- Role: hold a column of ceramic blocks together under spring load, insulate along its length, and keep the pieces in if the blocks fail.
- Datum: underside of the bottom electrode, z = 0, up positive. Everything in the column is 50 mm across, but for the springs.
- Electrodes: z = 0 to 36 and 432 to 460. Each has two grooves, 45 mm across and 6 mm wide, starting at z = 13 and 25, and at 437 and 449.
- Ten blocks, 37.5 mm each, from z = 57 to 432.
- Disc springs stand on the bottom electrode, z = 36 to 48, inside a cupped spacer from z = 38 to 55. Shims fill the rest up to the blocks. The 2 mm gap under the spacer's rim is the springs' travel, and the spacer must stay free to slide.
- Leave the lowest 8 mm bare for a rubber seal.
- A conductive skirt with a 61 mm bore surrounds the upper blocks. A rubber sleeve is pushed over the top end.
- Rubber is moulded round it; no air may remain against the blocks.
- Tension: 2.2 kN, lasting.
- Failure: 16 kA for 0.2 s. Gas must escape on one side only.
- 3,000 a year.

A separate tube would need clearance, and so would leave air beside the blocks. I wind resin-filled glass tape straight on the column while it is held compressed, then bake it. Before winding, neutral-curing silicone sealant goes over the joints, the spacer and the gap under its rim; otherwise resin would creep between the contact faces and lock the springs. The tape fills the electrodes' grooves and locks there.

It is 2.5 mm thick, 55 mm outside, and runs from z = 8 to 460. That leaves 3 mm to the skirt for rubber. At a window about 374 mm² remains, so 2.2 kN gives only 6 MPa, a low stress for a load that never comes off.

Each block has a window 25 mm high and 15 mm wide at its middle, all in one line on the side where gas may leave. Together they open 3,270 mm². Between them 12.5 mm of wrap stays whole, and the rest of the circumference remains as a cage.

The top edge has a 2 mm radius, so the rubber sleeve slides on.

The model, in CadQuery:

```python
"""Core wrap."""

import cadquery as cq

LEG_L = 490
CAP_T = 1.5
STUD_L = 33.5
HEX_H = 5
LUG_SEAT = 30
ELECTRODE_H = 28
GROOVE_AT = (5, 17)
GROOVE_W = 6
GROOVE_D = 45
FOOT_LAND = 8  # below the wrap the insulation bonds to the bottom electrode and seals the core
BLOCKS, BLOCK_D, BLOCK_H = 10, 50, 37.5  # 75 kV at 1 mA and 200 V/mm
WRAP_D, WRAP_R = 55, 2
VENT_L, VENT_W = 25, 15  # a window on each block lets a fault's gas out, away from the operator
STACK_TOP = -LUG_SEAT - ELECTRODE_H
FOOT_Z = STUD_L + HEX_H + CAP_T
HEAD_Z = FOOT_Z + LEG_L
STACK_Z = HEAD_Z + STACK_TOP - BLOCKS * BLOCK_H


def grooves(z):
    """The two rings in which the wrap grips an electrode, from height z up."""
    rings = cq.Workplane("XY")
    for at in GROOVE_AT:
        rings = rings.union(
            cq.Workplane("XY", origin=(0, 0, z + at))
            .circle(BLOCK_D / 2)
            .circle(GROOVE_D / 2)
            .extrude(GROOVE_W)
        )
    return rings


top = LEG_L - LUG_SEAT
wrap = (
    cq.Workplane("XY", origin=(0, 0, FOOT_LAND))
    .circle(WRAP_D / 2)
    .extrude(top - FOOT_LAND)
    .edges(">Z")
    .fillet(WRAP_R)
    .faces(">Z")
    .workplane()
    .hole(BLOCK_D)
)
for z in (FOOT_LAND, top - ELECTRODE_H):
    wrap = wrap.union(grooves(z))
vents = (  # vents, toward +X, the side where gas may leave
    cq.Workplane("YZ")
    .pushPoints([(0, STACK_Z - FOOT_Z + (i + 0.5) * BLOCK_H) for i in range(BLOCKS)])
    .slot2D(VENT_L, VENT_W, 90)
    .extrude(WRAP_D)
)

result = wrap.cut(vents)
```
